Floor of the gearbox in a toy's head; it carries a folding tongue below and gears above. 100,000 a year, greased, indoors. Datum: x back along the tongue, y right, z up from the tongue's middle plane (mm).
- Tongue: its fixed 2.6 pivot is at x 4, y 0 and takes about 6 N along x at mid-stroke.
- Slider: a 6.2 keel whose pin travels from x -32.8 to -3, and which reaches 14 ahead of that pin and 3.1 behind; its yoke above is 36.6 wide, 10.2 long and 1.9 thick, centred 11.9 behind the pin.
- Gear pins: 2 mm, upright, at (0.5, -20.5) and (12, -20.5); their gears begin at z 9.1 and 12.2.
- Motor: 20 x 15 x 25, along y at x 12, z 20.5, from y -5.9 to 19.1; behind that a round boss, 10 across and 2 long.
- Eye shafts: 2.5, at z 20.5, outward from x -6 and 21° forward; bearings 27 out.
- Lid: meets it at z 20.5; 2.2 x 16 screws from above at (-29.4, 12), (21.2, -30.2) and (20.4, 23.2).
- Limit switch: 6 x 4.5 x 2.8, facing the yoke at (15.4, 12.5).
- Head shells: sleeves for tabs 6 x 1.5 at x -20.7 and 6, opening at y ±31 and ±35, their middle at z 6.05.
- Jaw: 2.2 x 9.5 screws from below at x -20.7, y ±27; between jaw and tray they clamp a ledge that lies under the tongue and seats on the tray at z -4.4.

One moulded ABS plate can hold all these positions to each other, so nothing needs adjusting. The floor is 1.5 mm thick and runs straight on into the four tabs that the head shells grip.

The keel slides in a slot 6.5 wide. That alone would let a yoke pushed at its end cock and jam, so two low ribs guide the yoke's ends with 0.2 mm on each side. The bosses of the two gear pins merge with the left rib. At 4.2 across they would stand proud of it and leave the yoke only 0.08 and 0.04 mm; the keel can shift 0.15 mm sideways, so the yoke would knock against them. They are therefore 3.9 across at the top, which keeps them just behind the rib's face and still leaves 0.9 mm of wall round the pin. The tongue's fixed pivot gets a round seat under the floor.

Walls rise to z 20.5, the height of the level shafts. Motor and eye shafts then simply lie in half bearings that the lid closes, and ribs behind the motor take its thrust. Three screw bosses end in tapered spigots that hold the case shut until it is screwed. The limit switch is pressed into a pocket, with a way out for its leads. Two posts reach down for the jaw screws. Everything draws along z.

CAD program (CadQuery, mm):

```python
"""Gear tray."""

import math
import cadquery as cq

RIB = 1.4
DRAFT = 0.7
LEAST_DRAFT = 0.55
CORNER, ROOT_R = 0.8, 0.5  # radii in the inside corners of walls, and at the roots of ribs and bosses
GAP, END_PLAY = 0.3, 0.12  # between mouldings that pass each other, and at each end of a gear
PILOT = 1.7
BOSS = 4.4
LONG_SCREW = 9.5
PIN_SLIP = 2.05
SHAFT_RUN = 2.6
TAB_W, TAB_T, TAB_IN = 6, 1.5, 4  # flat tab that a shell's socket takes
LEAD = 0.5
MODULE = 0.5
PINION = 10
WHEEL_TEETH = 36
CRANK_TEETH = 76
PINION_FACE = 3.2
STAGE = MODULE * (PINION + WHEEL_TEETH) / 2
CRANK_STAGE = MODULE * (PINION + CRANK_TEETH) / 2
MOTOR_FLATS = 15
MOTOR_L = 25
MOTOR_TAIL = 10


def toward(point, length, angle):
    return point[0] + length * math.cos(math.radians(angle)), point[1] + length * math.sin(math.radians(angle))


LINK_T = 3.4
LINK_GAP = 0.03
PITCH_OUT = 36.8
PITCH_IN = 7
ROOT_PIN = 4  # x of the tongue's fixed pivot
LINK_RUN = 2.68
RIVET_PLAY = 2 * LINK_GAP
LINK_TOP = LINK_GAP + LINK_T
LEDGE_Z = -3.6
TRAY_Z = 5.3
TRAY_TOP = 6.8
SHAFT_Z = 20.5
CRANK_X = -6
CRANK_R = (PITCH_OUT - PITCH_IN) / 2
CRANK_Z = 9.3
YOKE_HALF = CRANK_R + 3.4
SLIDER_TOP = 8.8
KEEL_W = 6.2
KEEL_L = 14
RIVET_WELL = 4.2
IDLER_ANGLE = -72.5
HEAD_IDLER = toward((CRANK_X, 0), CRANK_STAGE, IDLER_ANGLE)
HEAD_BEVEL = toward(HEAD_IDLER, STAGE, 0)
IDLER_Z = CRANK_Z - 0.2
BEVEL_BACK = 5.1
HEAD_PIN_Z = 6.6
HEAD_MOTOR_Y, MOTOR_PLAY = HEAD_BEVEL[1] + 14.6, 0.2
CASE = [(-28, -21.4), (-11, -21.4), (-11, -32.8), (23.8, -32.8), (23.8, 21.4), (-28, 21.4)]
CASE_ROOT_R = 0.6  # at the foot of its wall, clear of the yoke
LID_SCREWS, LID_BOSS, LID_SPIGOT = [(-29.4, 12), (21.2, -30.2), (20.4, 23.2)], 5.6, 3.6
CASE_TABS = [(-20.7, 31), (6, 35)]  # x, and y of the socket's mouth
JAW_SCREW, JAW_SEAT, JAW_POST = (-20.7, 27), -6, (BOSS + 0.4, LEDGE_Z - 0.8)  # the posts end in the ledge, which the jaw clamps
HOME_AT = (15.4, 12.5, (TRAY_TOP + SLIDER_TOP) / 2)
HOME_SIZE = (2.8, 6, 4.5)
EYE_YAW = 21
EYE_FLOOR = 40.6
EYE_SHAFT = (3.85, 48.85)
EYE_BEARING = 27


def rod(start, end, d):
    axis = cq.Vector(*end) - cq.Vector(*start)
    return cq.Solid.makeCylinder(d / 2, axis.Length, cq.Vector(*start), axis)


def peg(at, root, tip, d, draft=DRAFT):
    """An upright boss or cored hole, d across at its tip and wider toward its root."""
    length = abs(tip - root)
    wide = d / 2 + length * math.tan(math.radians(draft))
    return cq.Solid.makeCone(wide, d / 2, length, cq.Vector(*at, root), cq.Vector(0, 0, tip - root))


def bore(at, mouth, end, d):
    """A deep cored hole, d across at half its depth."""
    return peg(at, mouth, end, d - abs(end - mouth) * math.tan(math.radians(LEAST_DRAFT)), LEAST_DRAFT)


def grown(points, by):
    """The corners of a counterclockwise outline, moved outward."""
    p = [cq.Vector(*q) for q in points]
    normals = [(b - a).normalized().cross(cq.Vector(0, 0, 1)) for a, b in zip(p, p[1:] + p[:1])]
    moved = [q + (a + b) * (by / (1 + a.dot(b))) for q, a, b in zip(p, normals[-1:] + normals, normals)]
    return [(q.x, q.y) for q in moved]


def prism(points, start, end, draft=0.0):
    """An outline at height start, drawn to height end; a positive draft narrows it on the way."""
    low = [cq.Vector(x, y, start) for x, y in points]
    high = [cq.Vector(x, y, end) for x, y in grown(points, -abs(end - start) * math.tan(math.radians(draft)))]
    sides = [(low[k - 1], low[k], high[k], high[k - 1]) for k in range(len(low))]
    faces = [cq.Face.makeFromWires(cq.Wire.makePolygon(corners, close=True)) for corners in (low[::-1], high, *sides)]
    return cq.Workplane(obj=cq.Solid.makeSolid(cq.Shell.makeShell(faces)))


def box(u, v, start, end, draft=0.0):
    return prism([(u[0], v[0]), (u[1], v[0]), (u[1], v[1]), (u[0], v[1])], start, end, draft)


def footed(feature, r=ROOT_R):
    """A wall, rib or boss with a radius at its root; it stands on the top of the tray."""
    plate = cq.Workplane(origin=(0, 0, TRAY_TOP - 0.5)).box(600, 600, 1)
    roots = cq.selectors.BoxSelector((-99, -99, TRAY_TOP - 0.01), (99, 99, TRAY_TOP + 0.01))
    return plate.union(feature).edges(roots).fillet(r).cut(plate)


def about(middle, size):
    return middle - size / 2, middle + size / 2


def at_eye(body, side):
    """Moves a body from the origin to x -6, y 0, with its x out along the eye's shaft."""
    return body.rotate((0, 0, 0), (0, 0, 1), side * (90 + EYE_YAW)).translate((CRANK_X, 0, 0))


guide_end, guide_back = ROOT_PIN - PITCH_OUT - KEEL_L - GAP, ROOT_PIN - PITCH_IN + KEEL_W / 2 + 0.5
pin_bosses = (HEAD_IDLER, IDLER_Z - END_PLAY), (HEAD_BEVEL, SHAFT_Z - BEVEL_BACK - PINION_FACE - END_PLAY)

# The outline under the walls, bearings and screw bosses
tray = prism(grown(CASE, CASE_ROOT_R + GAP), TRAY_Z, TRAY_TOP).edges("|Z").fillet(CORNER + RIB)
for side in (-1, 1):
    tray = tray.union(at_eye(box(about(EYE_BEARING - 3, 10.4), about(0, 8), TRAY_Z, TRAY_TOP), side))
tray = tray.union(
    cq.Workplane(origin=(0, 0, TRAY_Z)).pushPoints(LID_SCREWS).circle(LID_BOSS / 2 + ROOT_R + GAP).extrude(TAB_T)
)
tray = tray.union(
    cq.Workplane(origin=((guide_end + CASE[0][0]) / 2 - 1, 0, TRAY_Z))
    .rect(CASE[0][0] - guide_end + 4, KEEL_W + 7)
    .extrude(TAB_T)
    .edges("|Z")
    .fillet(2.5)
)
for tab_x, mouth in CASE_TABS:
    tray = tray.union(box(about(tab_x, TAB_W + 5), (-mouth, mouth), TRAY_Z, TRAY_TOP))
    tray = tray.union(box(about(tab_x, TAB_W), (-mouth - TAB_IN, mouth + TAB_IN), TRAY_Z, TRAY_TOP))

# The wall, with the outer bearings of the eye shafts and two ribs that take the motor's thrust
outside = prism(CASE, SHAFT_Z, TRAY_TOP, -DRAFT).edges("not #Z").fillet(CORNER + RIB)
inside = prism(grown(CASE, -RIB), SHAFT_Z, TRAY_TOP, DRAFT).edges("not #Z").fillet(CORNER)
tray = tray.union(footed(outside.cut(inside), CASE_ROOT_R))
for side in (-1, 1):
    bearing = footed(box((EYE_BEARING, EYE_BEARING + RIB), about(0, 6.4), SHAFT_Z, TRAY_TOP, -DRAFT))
    tray = tray.union(at_eye(bearing, side))
back, wall_y = HEAD_MOTOR_Y + MOTOR_L + MOTOR_PLAY, CASE[4][1] - 1
profile = (
    cq.Workplane("YZ")
    .polyline([
        (wall_y, SHAFT_Z),
        (back + LEAD, SHAFT_Z),
        (back, SHAFT_Z - 1.5),
        (back - 0.15, TRAY_TOP),
        (wall_y, TRAY_TOP),
    ])
    .close()
    .extrude(30, both=True)
)
for rib_x in about(HEAD_BEVEL[0], MOTOR_TAIL + 4):
    tray = tray.union(profile.intersect(box(about(rib_x, 1.2), (back - 1, wall_y + 1), SHAFT_Z, TRAY_TOP, -DRAFT)))

# gate for the slider
tray = tray.cut(box((CASE[0][0] - 1, CASE[0][0] + 3), about(0, KEEL_W + 2), TRAY_TOP, SHAFT_Z + 1, -DRAFT))
for p in LID_SCREWS:
    tray = tray.union(footed(peg(p, TRAY_TOP, SHAFT_Z, LID_BOSS)).union(peg(p, SHAFT_Z, SHAFT_Z + 1.5, LID_SPIGOT, 2)))
for p, top in pin_bosses:
    tray = tray.union(peg(p, TRAY_TOP, top, BOSS - 0.5))  # slim, to stay behind the face of the yoke's guide
motor_bed, (x, y, z), (high, wide, deep) = SHAFT_Z - MOTOR_FLATS / 2 - 0.1, HOME_AT, HOME_SIZE
tray = tray.union(footed(box((x + 1, CASE[3][0] - 1), about(-1, RIB), motor_bed, TRAY_TOP, -DRAFT)))

# Guides for the ends of the yoke: with the keel they keep the slider from cocking
for side in (-1, 1):
    guide_y = about(side * (YOKE_HALF + 0.2 + RIB / 2), RIB)
    tray = tray.union(box((CASE[0][0] + 1, HOME_AT[0] - 1.5), guide_y, SLIDER_TOP, TRAY_TOP, -DRAFT))

# Pocket that the home switch is pressed into
tray = tray.union(
    box((x - 1, x + deep + 1.3), about(y, wide + 2.6), TRAY_TOP, TRAY_TOP + 2.4)
    .cut(box((x - 2, x + deep + 2), about(y, 3.6), 0, 20))
)
tray = tray.cut(box((x + 0.03, x + deep - 0.03), about(y, wide - 0.06), z - high / 2, TRAY_TOP + 3))
tray = tray.cut(box((x + deep + 0.5, CASE[3][0] - 2), about(y, 3.4), 0, TRAY_TOP))  # way out for its leads

jaw_screws = [(JAW_SCREW[0], -JAW_SCREW[1]), JAW_SCREW]
for p in jaw_screws:
    tray = tray.union(peg(p, TRAY_Z, JAW_POST[1], JAW_POST[0]))
tray = tray.union(rod((ROOT_PIN, 0, TRAY_Z), (ROOT_PIN, 0, LINK_TOP + RIVET_PLAY), KEEL_W))  # seat of the root links
tray = tray.cut(
    cq.Workplane(origin=((guide_end + guide_back) / 2, 0, TRAY_Z))
    .slot2D(guide_back - guide_end, KEEL_W + GAP)
    .extrude(TAB_T)
)
tray = tray.cut(cq.Workplane(origin=(ROOT_PIN, 0, TRAY_Z)).circle(RIVET_WELL / 2).extrude(TAB_T))

holes = [rod((ROOT_PIN, 0, 0), (ROOT_PIN, 0, TRAY_TOP), LINK_RUN)]
# Seats of the eye shafts and of the motor's rear boss, on the split
for side in (-1, 1):
    start, end = [toward((CRANK_X, 0), run, side * (90 + EYE_YAW)) for run in (EYE_SHAFT[0], EYE_FLOOR)]
    holes.append(rod((*start, SHAFT_Z), (*end, SHAFT_Z), SHAFT_RUN))
motor_back = HEAD_MOTOR_Y + MOTOR_L
holes.append(rod((HEAD_BEVEL[0], motor_back - 1, SHAFT_Z), (HEAD_BEVEL[0], motor_back + 3, SHAFT_Z), MOTOR_TAIL + 0.1))
holes += [bore(p, SHAFT_Z + 1.5, SHAFT_Z - 7.5, PILOT) for p in LID_SCREWS]
holes += [rod((*p, SHAFT_Z), (*p, HEAD_PIN_Z - 0.2), PIN_SLIP) for p in (HEAD_IDLER, HEAD_BEVEL)]
holes += [peg(p, top, top - GAP - 0.2, PIN_SLIP - 0.4, 45) for p, top in pin_bosses]  # lead-ins of the pins
holes += [bore(p, JAW_POST[1], JAW_SEAT + LONG_SCREW, PILOT) for p in jaw_screws]
for hole in holes:
    tray = tray.cut(hole)

result = tray
```
